In front of a crank case, V-belts run from under a shelf to a gearmotor, and the gap above them must be roofed so that no hand gets in. From the foot of the case's front wall, at the middle of its 222 mm wide flat, the shelf's top is level and ends 15 mm in front, and the belts pass below within 75 mm to either side. A removable belt guard of 2 kg begins 60 mm in front with an upright flange, 138 mm wide, centred 35 mm to the left and reaching from 17 mm below the datum up to its level, with two 5.5 mm holes 104 mm apart about its middle, 7 mm below the datum; this part, of which 150 a year are needed, also holds that flange, with the guard's weight acting 115 mm further forward.

One piece of 2 mm DC01, laser cut and folded once, can be both roof and bracket. The roof is welded to the case's wall and runs 60 mm out to the guard. It is 218 mm wide, nearly the wall's whole flat, so it covers the belts with over 30 mm to spare on each side.

At the front a lip turns down to 17 mm below the datum, as wide as the guard's flange, which lies flat against it. Two 5.5 mm holes, 104 mm apart, take M5 screws, so the guard comes off for work on the belts. The holes' edges are only about 2 mm from the bend, which would pull them oval, so they are drilled after folding.

If the ledge alone carried the guard, bending where the roof narrows to the lip's 138 mm would be 20 x 121 / (138 x 2² / 6) = 26 N/mm², so 2 mm is enough.

The model, in build123d:

```python
"""Case ledge.

The origin is the middle of the crank case at the level of the shelf's top, 162 mm behind the foot of the case's front wall; x runs right, y backward and z up.
"""

from build123d import *

UP = (0, 0, 1)
RIGHT = (1, 0, 0)
BACK = (0, 1, 0)
CUT = Mode.SUBTRACT
CLEAR = {3: 3.4, 4: 4.5, 5: 5.5, 6: 6.6, 8: 9, 10: 11, 12: 13.5, 16: 18}


def about(middle, width):
    return (middle - width / 2, middle + width / 2)


def grid(xs, ys, zs):
    xs, ys, zs = (v if isinstance(v, (list, tuple)) else [v] for v in (xs, ys, zs))
    return [(x, y, z) for x in xs for y in ys for z in zs]


def seen_from(origin, points):
    return [tuple(p - o for p, o in zip(point, origin)) for point in points]


RAIL_Y = (227, 415)
BEAM_Y = RAIL_Y[0]
CRANK_X = 1150
CRANK_Y = BEAM_Y
SHELF_TOP = 677
CASE = (312, 324)
CASE_CORNER = 45
SHEET = 2
CASE_SET_BACK = 60  # from the crank's axis back to the middle of the case
CRANK_CASE = (CRANK_X, CRANK_Y + CASE_SET_BACK, SHELF_TOP)
GUARD_X = (1040, 1190)
GUARD_Z = (592, 660)
GUARD_SCREWS = grid(about(sum(GUARD_X) / 2, 104), 65, 670)


def block(x, y, z, mode=Mode.ADD):
    """A box between two values on each axis."""
    with Locations((sum(x) / 2, sum(y) / 2, sum(z) / 2)):
        Box(abs(x[1] - x[0]), abs(y[1] - y[0]), abs(z[1] - z[0]), mode=mode)


def boss(d, points, way, length, mode=Mode.ADD):
    with Locations(*[Plane(p, z_dir=way).location for p in points]):
        Cylinder(d / 2, length, align=(Align.CENTER, Align.CENTER, Align.MIN), mode=mode)


def drill(d, points, way, depth):
    boss(d, points, way, depth, CUT)


def outline(points, plane=Plane.XY):
    """A polygon; a third number rounds that corner."""
    area = sum(a[0] * b[1] - b[0] * a[1] for a, b in zip(points, [*points[1:], points[0]]))
    with BuildSketch(plane) as sketch:
        Polygon(*[p[:2] for p in (points if area > 0 else points[::-1])], align=None)
        for u, v, radius in (p for p in points if len(p) == 3):
            fillet(sketch.vertices().sort_by_distance((u, v, 0))[0], radius)
    return sketch.sketch


def across(axis, value):
    """The sketch plane square to an axis: (y, z) for X, (x, z) for Y, (x, y) for Z."""
    return {"X": Plane.YZ.offset(value), "Y": Plane.XZ.offset(-value), "Z": Plane.XY.offset(value)}[axis]


def prism(axis, span, points, mode=Mode.ADD):
    extrude(outline(points, across(axis, span[0])), span[1] - span[0], dir={"X": RIGHT, "Y": BACK, "Z": UP}[axis], mode=mode)


def folded(path, thick, radius=None):
    """The section of a bent sheet that lies to the left of the path."""
    radius = radius or thick
    ways = [(Vector(b) - Vector(a)).normalized() for a, b in zip(path, path[1:])]
    near, far = [], []
    for point, a, b in zip(path, [ways[0], *ways], [*ways, ways[-1]]):
        shift = Vector(-a.Y - b.Y, a.X + b.X) * (thick / (1 + a.dot(b)))
        turn = a.cross(b).Z
        radii = ((), ()) if abs(turn) < 1e-6 else ((radius + thick,), (radius,))[::1 if turn > 0 else -1]
        near.append((*point, *radii[0]))
        far.append((point[0] + shift.X, point[1] + shift.Y, *radii[1]))
    return near + far[::-1]


wall, front = -CASE[1] / 2, GUARD_SCREWS[0][1] - CRANK_CASE[1]
with BuildPart() as part:  # roofs the V-belts before the case, and carries their guard
    block(about(0, CASE[0] - 2 * CASE_CORNER - 2 * SHEET), (front + 3 * SHEET, wall), (0, SHEET))
    prism("X", (GUARD_X[0] + 6 - CRANK_X, GUARD_X[1] - 6 - CRANK_X), folded([(wall, SHEET), (front, SHEET), (front, GUARD_Z[1] - SHELF_TOP)], SHEET))
    drill(CLEAR[5], seen_from(CRANK_CASE, GUARD_SCREWS), BACK, SHEET)

result = part.part
```
